- Body of a 350 bar axial piston pump. It holds the working parts in oil at up to 2 bar and hangs on the customer's bellhousing.
- Datum: mounting face (x=0, rearward) and the horizontal shaft axis.
- Mounting: ISO 3019-2, spigot 200x9 mm, four M20 bolts on 250 mm.
- Front bearing 100x25 mm from x=8, loaded 15.3 kN downward. Shaft seal 72x7 mm, changed from outside.
- Two saddles, 85 high and 25 wide, at x=24, 63.6 mm either side, on 16 mm dowels: up to 76 kN forward.
- Cradle stops: 16 mm pin 95 above the axis, 10 mm stem 71 below.
- Cover at x=217 on two 8 mm dowels, pushed off with 130 kN; 3 mm O-ring.
- Inside: barrel 144 mm across; servo piston 71 across, 109.5 above; spring 39 across, 96 below.
- On top: G3/4 drains, M12 eye, 20 mm flow-stop wedge at x=169 that must not turn.
- 2,000 a year.

The housing must tie the saddles' forward push to the cover's rearward pull and still leave room for the flange bolts. I sand-cast it in ductile iron, with a core for the chamber and 1.2° of draft from an upright parting plane.

The chamber is an upright oval, 192 x 268 mm. It takes the barrel with the servo above and the spring below, and clears the servo piston by 2 mm. The side walls are 14 mm thick. The chamber rises 12 mm above the flange's top edge, and the roof pulls on the front wall that closes it there. With its outer face just behind the flange, at x=21.5, that wall would be only 4.5 mm thick, and a small shift of the core would take much of that. So the face (`BROW_X`) stands forward at x=14, which gives 12 mm of iron in the middle and 11 mm to either side.

Under the saddles the spigot adds to the floor, so 33 mm of iron stands there. The bearing reaches 7 mm past the floor. A boss carries that length above and below only, where the load acts, and so leaves the sides free for the saddle beds.

Four hollows let the flange bolts in, with 10 mm walls behind them. The drains sit on top, so the case stays full. A D-shaped way through the roof keeps the wedge from turning. The cover groove is 2.3 mm deep and squeezes the 3 mm cord by 23%.

The model, in build123d:

```python
"""Housing."""

from functools import cache
from math import cos, radians, sin, tan
from build123d import *

AXIS_HEIGHT = 135
DRAFT = 1.2
PIN_GRIP = 0.03  # undersize reamers for pressed dowels
PILOT_D, PILOT_H, FLANGE_CIRCLE, FLANGE_HOLE = 200, 9, 250, 22
FLANGE_T, BOLT_SEAT_X, BOLT_SEAT_Z, BOLT_SEAT_W = 20, 16, (69, 108), 16
FLANGE_HALF = 123
FLANGE_OUTLINE = [(0, AXIS_HEIGHT), (110, 131, 4), (FLANGE_HALF, 111, 4), (FLANGE_HALF, 88, 4), (110, 50)]
JOINT_X, HALF_WIDTH, CROWN_Z, BELLY_Z, FLAT_Z = 217, 110, 161, -133, 72
BROW_X, REAR_FLANGE_X, LUG_X, FLARE_X = 14, 179.5, 165, 134  # the brow closes the chamber above the flange with 12 mm of iron
REAR_TOP = [(0, 178), (95, 171, 5)]
REAR_FOOT = [(HALF_WIDTH, -104, 8), (94, -131, 8), (0, -AXIS_HEIGHT)]
SCOOP_X, SCOOP_Y, SCOOP_Z, SCOOP_R, SCOOP_BLEND, SCOOP_RIM = 90, 68, 55, 45, 14, 4
DRAIN_X, DRAIN_Y, DRAIN_SEAT_Z, DRAIN_SEAT_D = 48, 42, 162.5, 43
DRAIN_BOSS_W, DRAIN_BOSS_L, DRAIN_BOSS_Z = 54, 135, 166
EYE_X, EYE_BOSS_R, STOP_X, STOP_BOSS_R, TOP_BOSS_Z = 117, 18, 169, 26, 181
STOP_SEAT_D, STOP_SEAT_Z = 40, 180
CASE_R, CASE_TOP, CASE_BOTTOM, CASE_FLOOR_X, SCOOP_WALL = 96, 147, -121, 26, 10
SEAM_H = 0.8  # flash along the mould's parting
BED_X, BED_D, BED_STEP, STOP_BED_D = 24, 36, 20, 28  # spot-faced beds of saddles and stops
BEARING_BOSS, CAGE_ROOM_D, CAGE_ROOM_X = (86, 112, 6), 88, 6
GROOVE_R = 102
GROOVE_W = 4.2
GROOVE_DEPTH = 2.3
SEAL_D = 72
SEAL_W = 7
SEAL_X = -3.5
SEAL_LIP_D = 66
SEAL_CLIP_T = 2.5
CLIP_PLAY = 0.15
CLIP_GROOVE_DEPTH = 1.5


class Bearing:
    def __init__(self, bore, outside, width, race, rib, lip, x):
        self.bore, self.outside, self.width = bore, outside, width
        self.race, self.rib, self.lip, self.x = race, rib, lip, x


FRONT_BEARING = Bearing(55, 100, 25, 66, 70.8, 86, 8)  # ISO 15, NJ 2211: 9,000 hours at full power
REAR_BEARING = Bearing(25, 62, 24, 34, 38.1, 50, 237)  # ISO 15, NJ 2305: the barrel slides off over its inner ring
BEARING_GRIP = 0.02  # m5 on the shaft, N7 in the castings; the bearings have C3 clearance for it
FRONT_BORE_D, REAR_BORE_D = (b.outside - BEARING_GRIP for b in (FRONT_BEARING, REAR_BEARING))
COVER_T = 71
BACK_X = JOINT_X + COVER_T
COVER_SCREWS = [(s * y, z) for y, z in ((72, 143), (84, -106)) for s in (-1, 1)]
COVER_DOWELS, COVER_DOWEL_D = [(-93, 108), (99, -80)], 8
SWASH = 17
PIVOT_X = 93
CRADLE_BACK = -30
JOURNAL_IN = 50.8
KEEL_R = 55
SERVO_ARM = 109.5
BUTTON_H = 15
ROLL_R = 20
BUTTON_STEM_D = 10
BUTTON_STEM_L = 10
ROLL_Z = BUTTON_H - ROLL_R
SADDLE_W = 25
SADDLE_Y = JOURNAL_IN + 0.3 + SADDLE_W / 2
SADDLE_SCREW_Z = 37.5
DOWEL_D = 16
DOWEL_GRIP = 12
ZERO_PIN_Z, ZERO_PIN_D, ZERO_PIN_L = 95, 16, 30
SERVO_Z = SERVO_ARM
WEDGE_FLAT = 7
STOP_PORT_DEPTH, SLIDEWAY_R, SLIDEWAY_FLAT, SLIDEWAY_CORNER = 20.5, 12, WEDGE_FLAT + 0.1, 4  # D-shaped way through the housing's roof
LARGE_STUD = 27
STUD_PITCH = 2
STUD_L = 14
STUD_NECK_L = 4
LEAD_L = 1  # 30 degree entry cones for seals and pistons
LEAD = LEAD_L * tan(radians(30))
G34, G34_PITCH = 26.44, 1.814  # ISO 228
FULL_STOP_Z = ((BED_X + ROLL_Z - PIVOT_X) * cos(radians(SWASH)) + ROLL_R - CRADLE_BACK) / sin(radians(SWASH))

class Drilling:
    def __init__(self, name, mouths, way, d, depth, tap=None, sink=None, ream=False, lead=False):
        self.name, self.mouths, self.way, self.d, self.depth = name, mouths, way, d, depth
        self.tap, self.sink, self.ream, self.lead = tap, sink, ream, lead


POINT, LONG_POINT, REAM_STOCK, REAM_ROOM = 0.18, 0.3, 0.2, 0.5  # 140 and 118 degree drill points in diameters; the drilled hole under a reamer
WAYS = {"+X": (1, 0, 0), "-X": (-1, 0, 0), "+Y": (0, 1, 0), "-Y": (0, -1, 0), "+Z": (0, 0, 1), "-Z": (0, 0, -1)}


def polar(r, angle):
    return r * cos(radians(angle)), r * sin(radians(angle))


def corners(w, h):
    return [(sx * w / 2, sy * h / 2) for sx, sy in ((-1, 1), (1, -1), (1, 1), (-1, -1))]


def stud_port(name, mouth, way, d, depth, length=STUD_L):
    return Drilling(name, [mouth], way, d - STUD_PITCH, depth, (d, STUD_PITCH, length + 3), (d + 0.2, STUD_NECK_L), lead=True)


FLANGE_BOLTS = [polar(FLANGE_CIRCLE / 2, 45 + 90 * k) for k in range(4)]
SADDLE_SCREWS = corners(2 * SADDLE_Y, 2 * SADDLE_SCREW_Z)
ZERO_PIN_X = PIVOT_X - KEEL_R - ZERO_PIN_L
HOUSING_HOLES = [
    Drilling("flange bolts", [(0, y, z) for y, z in FLANGE_BOLTS], "+X", FLANGE_HOLE, FLANGE_T),
    Drilling("drain ports", [(DRAIN_X, s * DRAIN_Y, DRAIN_SEAT_Z) for s in (-1, 1)], "-Z", 24.5, 36, (G34, G34_PITCH, 19)),
    Drilling("lifting eye", [(EYE_X, 0, TOP_BOSS_Z)], "-Z", 10.2, 27, (12, 1.75, 23.5)),
    Drilling("rating plate rivets", [(108 + x, -HALF_WIDTH, z) for x, z in corners(137, 64)], "+Y", 2.5, 5),
    Drilling("cover screws", [(JOINT_X, y, z) for y, z in COVER_SCREWS], "-X", 14, 31.5, (16, 2, 28)),
    Drilling("cover dowels", [(JOINT_X, y, z) for y, z in COVER_DOWELS], "-X", COVER_DOWEL_D - PIN_GRIP, 12, ream=True),
]
STOP_PORT = stud_port("displacement stop", (STOP_X, 0, STOP_SEAT_Z), "-Z", LARGE_STUD, STOP_PORT_DEPTH)
BED_HOLES = [
    Drilling("saddle screws", [(BED_X, y, z) for y, z in SADDLE_SCREWS], "-X", 5, 16, (6, 1, 12)),
    Drilling("saddle dowels", [(BED_X, s * SADDLE_Y, 0) for s in (-1, 1)], "-X", DOWEL_D, DOWEL_GRIP + 1, ream=True),
    Drilling("zero stop", [(BED_X, 0, ZERO_PIN_Z)], "-X", ZERO_PIN_D - PIN_GRIP, BED_X - ZERO_PIN_X - 1.4, ream=True),  # the pin stands on the drill's cone
    Drilling("full stop", [(BED_X, 0, FULL_STOP_Z)], "-X", BUTTON_STEM_D, BUTTON_STEM_L + 2, ream=True),
]
FRONT_COLLAR_X = FRONT_BEARING.x + FRONT_BEARING.width


def turned(outline, *grooves):
    """Solid of revolution about z under an outline."""
    points = [(0, outline[0][1]), *outline, (0, outline[-1][1]), (0, outline[0][1])]
    with BuildPart() as part:
        with BuildSketch(Plane.XZ):
            with BuildLine():
                for a, b in zip(points, points[1:]):
                    if len(b) == 3:
                        RadiusArc(a[:2], b[:2], -b[2])
                    elif a[:2] != b:
                        Line(a[:2], b)
            make_face()
            for root, z, width in grooves:
                with Locations((root, z)):
                    Rectangle(root, width, align=Align.MIN, mode=Mode.SUBTRACT)
        revolve(axis=Axis.Z)
    return part.part


def ring(outside, bore, length, z=0):
    with BuildPart() as part:
        with BuildSketch(Plane.XY.offset(z)):
            Circle(outside / 2)
            if bore:
                Circle(bore / 2, mode=Mode.SUBTRACT)
        extrude(amount=length)
    return part.part


def rounded(points):
    """Face inside corners (u, v) or (u, v, radius)."""
    with BuildSketch() as sketch:
        with BuildLine():
            Polyline([p[:2] for p in points], close=True)
        make_face()
        for u, v, radius in (p for p in points if len(p) == 3):
            fillet(sketch.vertices().sort_by_distance((u, v, 0))[0], radius)
    return sketch.sketch


def both_sides(half):
    return [*half, *[(-u, *rest) for u, *rest in reversed(half) if u]]


def all_quarters(quarter):
    return both_sides([*quarter, *[(u, -v, *r) for u, v, *r in reversed(quarter) if v]])


def drilled(holes, point=POINT):
    """What the drills, taps and counterbores of these holes take away."""
    cuts = []
    for hole in holes:
        steps = [(s[0], s[-1]) for s in (hole.sink, hole.tap) if s] + [(hole.d, hole.depth)]
        if hole.ream:
            steps.append((hole.d - REAM_STOCK, hole.depth + REAM_ROOM))
        tops = [0] + [depth for _, depth in steps]
        outline = [(d / 2, z) for (d, depth), top in zip(steps, tops) for z in (top, depth)]
        if hole.lead:
            outline[:1] = [(outline[0][0] + LEAD, 0), (outline[0][0], LEAD_L)]
        tool = turned(outline + [(0, tops[-1] + point * steps[-1][0])])
        cuts += [Plane(mouth, z_dir=WAYS[hole.way]) * tool for mouth in hole.mouths]
    return cuts


def axial(x, y=0, z=0):
    """A piece's z along the shaft and its x upward."""
    return Plane((x, y, z), x_dir=(0, 0, 1), z_dir=(1, 0, 0)).location


def drafted_slab(x0, x1):
    """The room between two cross walls that lean in from the housing's parting plane."""
    lean = 150 * tan(radians(DRAFT))
    with BuildPart() as part:
        with BuildSketch():
            Polygon((x0, 0), (x0 + lean, -150), (x1 - lean, -150), (x1, 0), (x1 - lean, 150), (x0 + lean, 150), align=None)
        extrude(amount=200, both=True)
    return part.part


def scoops(grow=0):
    """The four hollows that give room to the flange bolts."""
    with BuildPart() as part:
        with BuildSketch(Plane.XZ.offset(SCOOP_Y - grow)):
            add(rounded([(-60, SCOOP_Z - grow), (SCOOP_X + grow, SCOOP_Z - grow, SCOOP_R + grow), (SCOOP_X + grow, 240), (-60, 240)]))
        extrude(amount=80, taper=-DRAFT)
        floor = part.faces().sort_by(Axis.Y)[-1]
        fillet([e for e in floor.edges() if e.center().X > -50 and e.center().Z < 230], SCOOP_BLEND + grow)
        mirror(about=Plane.XZ)
        mirror(about=Plane.XY)
    return part.part


def case_section(r):
    with BuildSketch() as sketch:
        with Locations((0, (CASE_TOP + CASE_BOTTOM) / 2)):
            SlotCenterToCenter(CASE_TOP - CASE_BOTTOM - 2 * CASE_R, 2 * r, rotation=90)
    return sketch.sketch


def case_room(end_x):
    """The cored inside of the housing."""
    with BuildPart() as part:
        with BuildSketch(Plane.YZ.offset(CASE_FLOOR_X)):
            add(case_section(CASE_R))
        extrude(amount=end_x - CASE_FLOOR_X)
        fillet(part.faces().sort_by(Axis.X)[0].edges(), 5)
        add(scoops(SCOOP_WALL), mode=Mode.SUBTRACT)
        with BuildSketch(Plane.YZ):
            RectangleRounded(*BEARING_BOSS)
        extrude(amount=FRONT_COLLAR_X, mode=Mode.SUBTRACT)
    return part.part


def drain_boss():
    slope, half = tan(radians(DRAFT)), DRAIN_BOSS_L / 2
    with BuildPart() as part:
        with BuildSketch(Plane.XY.offset(FLAT_Z)):
            with Locations((DRAIN_X, 0)):
                add(rounded(both_sides([(DRAIN_BOSS_W / 2, 0), (DRAIN_BOSS_W / 2 - half * slope, half, 25)])))
        extrude(amount=DRAIN_BOSS_Z, dir=(0, 0, 1))
        split(bisect_by=Plane((0, 0, DRAIN_BOSS_Z), z_dir=(0, slope, 1)), keep=Keep.BOTTOM)
        fillet([e for e in part.edges() if e.center().Z > CROWN_Z and e.center().Y > 1], 2)
        split(bisect_by=Plane.XZ, keep=Keep.BOTTOM)
        mirror(about=Plane.XZ)
    return part.part


def rear_flange(end_x):
    """Oblong flange for the cover, with the cones that run into it."""
    with BuildPart() as part:
        add(drafted_slab(LUG_X, end_x))
        add(axial(0) * turned([(130, FLARE_X), (141, LUG_X + 3)]))
        split(bisect_by=Plane.XY, keep=Keep.BOTTOM)
        add(drafted_slab(REAR_FLANGE_X, end_x))
        with BuildSketch():
            Polygon((FLARE_X, 0), (REAR_FLANGE_X + 3, 0), (REAR_FLANGE_X + 3, 165), (FLARE_X, 129), align=None)
        revolve(axis=Axis.X, revolution_arc=180)
        with BuildSketch(Plane.YZ):
            add(rounded(both_sides([*REAR_TOP, (HALF_WIDTH, FLAT_Z), *REAR_FOOT])))
        extrude(amount=end_x + 1, dir=(1, 0, 0), mode=Mode.INTERSECT)
        fronts = [f for f in part.faces().filter_by(GeomType.PLANE) if f.normal_at().X < -0.99 and f.center().Z > FLAT_Z]
        fillet([e for f in fronts for e in f.edges() if Vector(e.center().Y, e.center().Z).length > 165 and abs(e.center().Y) > 1], 3)
    return part.part


@cache
def housing_casting(stock=5):
    """The outside as cast, parted on the upright plane through the shaft."""
    ridge = 12 * tan(radians(DRAFT))
    with BuildPart() as flange:
        with BuildSketch(Plane.YZ):
            add(rounded(all_quarters(FLANGE_OUTLINE)))
        extrude(amount=2 * FLANGE_T, both=True)
    with BuildPart() as part:
        with BuildSketch(Plane.YZ.offset(5)):
            with BuildLine():
                top = Line((0, CROWN_Z), (12, CROWN_Z - ridge))
                bottom = Line((0, BELLY_Z), (12, BELLY_Z + ridge))
                TangentArc(top @ 1, (HALF_WIDTH, FLAT_Z), tangent=top % 1)
                TangentArc(bottom @ 1, (HALF_WIDTH, -FLAT_Z), tangent=bottom % 1)
                Line((HALF_WIDTH, FLAT_Z), (HALF_WIDTH, -FLAT_Z))
                mirror(about=Plane.YZ)
            make_face()
        extrude(amount=JOINT_X - 10, dir=(1, 0, 0))
        with BuildSketch(Plane.XY.offset(TOP_BOSS_Z + 2)) as boss:
            with Locations((STOP_X, 0)):
                Circle(STOP_BOSS_R)
            SlotCenterPoint(((EYE_X + STOP_X) / 2, 0), (STOP_X, 0), 2 * EYE_BOSS_R)
            fillet([v for v in boss.vertices() if EYE_X + 1 < v.X < STOP_X], 15)
        extrude(amount=-40)
        fillet(part.edges(Select.NEW), 5)
        fillet(part.faces().sort_by(Axis.Z)[-1].edges(), 5)
        add(scoops(), mode=Mode.SUBTRACT)
        fillet([e for e in part.edges(Select.NEW) if e.center().X > FLANGE_T / 2], SCOOP_RIM)
        add(drain_boss())
        fillet(part.edges(Select.NEW), 2.5)
        add(drafted_slab(BROW_X, BACK_X) + flange.part, mode=Mode.INTERSECT)
        add(flange.part & drafted_slab(-stock, FLANGE_T))
        add(rear_flange(JOINT_X + stock))
        with Locations((9, -HALF_WIDTH, 0)):  # recess of the foundry's date tag
            Box(12, 2, 42, mode=Mode.SUBTRACT)
        boss_start, boss_end = DRAIN_X - DRAIN_BOSS_W / 2 + 2.5, DRAIN_X + DRAIN_BOSS_W / 2 - 2
        for x0, x1, z in ((0, BROW_X + 1, AXIS_HEIGHT), (BROW_X + 1, EYE_X, CROWN_Z), (boss_start, boss_end, DRAIN_BOSS_Z), (STOP_X, JOINT_X, REAR_TOP[0][1])):
            with BuildSketch(Plane.YZ.offset(x0)):
                with Locations((0, z)):
                    RegularPolygon(SEAM_H, 4)
            extrude(amount=x1 - x0)
    return part.part


SEAL_GROOVE = (SEAL_D + 2 * CLIP_GROOVE_DEPTH, SEAL_X - SEAL_CLIP_T - CLIP_PLAY, SEAL_X)
NOSE_BORE = [(SEAL_D / 2 + LEAD, -PILOT_H), (SEAL_D / 2, LEAD_L - PILOT_H), (SEAL_D / 2, SEAL_X), (SEAL_D / 2 + LEAD, SEAL_X), (SEAL_D / 2, SEAL_X + LEAD_L),
             (SEAL_D / 2, SEAL_X + SEAL_W), (SEAL_LIP_D / 2, SEAL_X + SEAL_W), (SEAL_LIP_D / 2, CAGE_ROOM_X), (CAGE_ROOM_D / 2, CAGE_ROOM_X),
             (CAGE_ROOM_D / 2, FRONT_BEARING.x), (FRONT_BORE_D / 2, FRONT_BEARING.x), (FRONT_BORE_D / 2, FRONT_COLLAR_X + 1)]
SPOT_FACES = [*[(DRAIN_SEAT_D, (DRAIN_X, s * DRAIN_Y, DRAIN_SEAT_Z), "+Z") for s in (-1, 1)], (STOP_SEAT_D, (STOP_X, 0, STOP_SEAT_Z), "+Z"),
              *[(STOP_BED_D, (BED_X, 0, z), "+X") for z in (ZERO_PIN_Z, FULL_STOP_Z)],
              *[(BED_D, (BED_X, s * SADDLE_Y, (k - 1.5) * BED_STEP), "+X") for s in (-1, 1) for k in range(4)]]

with BuildPart() as part:
    add(housing_casting())
    with Locations((0, 0, TOP_BOSS_Z)):  # mounting face, joint face and top boss
        Box(JOINT_X, 400, 400, align=(Align.MIN, Align.CENTER, Align.MAX), mode=Mode.INTERSECT)
    add(axial(-PILOT_H) * ring(PILOT_D, 0, PILOT_H))
    add(case_room(JOINT_X), mode=Mode.SUBTRACT)
    groove_d, x0, x1 = SEAL_GROOVE
    add([axial(0) * turned(NOSE_BORE), axial(x0) * ring(groove_d, 0, x1 - x0)], mode=Mode.SUBTRACT)
    with BuildSketch(Plane((STOP_X, 0, STOP_SEAT_Z))) as slideway:
        Circle(SLIDEWAY_R)
        split(bisect_by=Plane.YZ.offset(SLIDEWAY_FLAT), keep=Keep.BOTTOM)
        fillet(slideway.vertices().group_by(Axis.X)[-1], SLIDEWAY_CORNER)
    extrude(amount=SERVO_Z - STOP_SEAT_Z, mode=Mode.SUBTRACT)
    with BuildSketch(Plane.YZ.offset(JOINT_X)):
        add(case_section(GROOVE_R + GROOVE_W / 2))
        add(case_section(GROOVE_R - GROOVE_W / 2), mode=Mode.SUBTRACT)
    extrude(amount=-GROOVE_DEPTH, mode=Mode.SUBTRACT)
    for side in (-1, 1):
        with BuildSketch(Plane.XZ.offset(side * (SCOOP_Y + 1))):
            SlotCenterPoint((BOLT_SEAT_X + BOLT_SEAT_W / 2, sum(BOLT_SEAT_Z) / 2), (BOLT_SEAT_X + BOLT_SEAT_W / 2, BOLT_SEAT_Z[1]), BOLT_SEAT_W)
            mirror(about=Plane.XZ)
        extrude(amount=HALF_WIDTH, dir=(0, -side, 0), mode=Mode.SUBTRACT)
    add([Plane(at, z_dir=WAYS[up]) * ring(d, 0, 10) for d, at, up in SPOT_FACES], mode=Mode.SUBTRACT)
    add(drilled(HOUSING_HOLES) + drilled([STOP_PORT], point=0) + drilled(BED_HOLES, LONG_POINT), mode=Mode.SUBTRACT)

result = part.part
```
